Wanted: the seal between the lid and the mouth of an outdoor electronics cabinet, 25 a year.

The mouth is a rectangular collar of 1.5 mm sheet standing on edge, 394 × 510 mm over its outside. With the lid latched, its flat inner face is 5.5 mm above the collar's edge. The lid swings on hinges with some play and is folded by hand, so it may land a few millimetres off. Two quarter-turn latches at one end are all that pulls it down, and a person turns them with a screwdriver. Latch nuts under the lid begin 16 mm inside the collar's outer face, and the contact blocks of two stop buttons, which also lie against the lid, 7 mm inside it.

Rain, dust, -10 to 45 °C, opened often. The seal stays with the lid.

Two hand-turned latches can't compress solid rubber along 1.8 m of edge, so the seal is soft closed-cell EPDM sponge. It takes up hardly any water, and it recovers after each opening.

It is 8 mm thick. The 5.5 mm gap squeezes it by 2.5 mm, or 31 %: enough to follow an uneven fold, without crushing the cells.

The frame is 11 mm wide and centred on the collar's edge. That leaves 4.75 mm on either side, so the thin edge still lands on sponge when the lid sits a little off. The stop buttons' contact blocks set the width: they begin 7 mm inside the collar's outer face, and a 14 mm frame would reach 7.75 mm in, so they would cut 0.75 mm into the sponge. At 11 mm the inner edge lies 6.25 mm in, which clears the blocks by 0.75 mm and the latch nuts by more than 9 mm.

I cut it in one piece from sheet, 403.5 × 519.5 mm outside, so there are no joints to leak at the corners. It is glued under the lid, where tools and batteries lifted through the mouth don't scrape it.

CAD program (FreeCAD, mm):

```python
"""Lid gasket."""

import FreeCAD as App
import Part
from FreeCAD import Vector

BOX_X = (-82, 368)
BOX_HALF = 283
SHEET = 1.5
SHOULDER_W = 28
GASKET_W = 11  # its inner edge clears the stop buttons' contact blocks by 0.75
FOAM_T = 8
MOUTH_X, MOUTH_HALF = (BOX_X[0] + SHOULDER_W, BOX_X[1] - SHOULDER_W), BOX_HALF - SHOULDER_W  # outside of the collar


def rounded_block(length, width, radius):
    block = Part.makeBox(length, width, FOAM_T, Vector(-length / 2, -width / 2, 0))
    return block.makeFillet(radius, [e for e in block.Edges if e.BoundBox.ZLength > FOAM_T / 2])


length, width = MOUTH_X[1] - MOUTH_X[0] - SHEET, 2 * MOUTH_HALF - SHEET
outer = rounded_block(length + GASKET_W, width + GASKET_W, 8)
inner = rounded_block(length - GASKET_W, width - GASKET_W, 3)

result = outer.cut(inner)
Part.show(result)
```
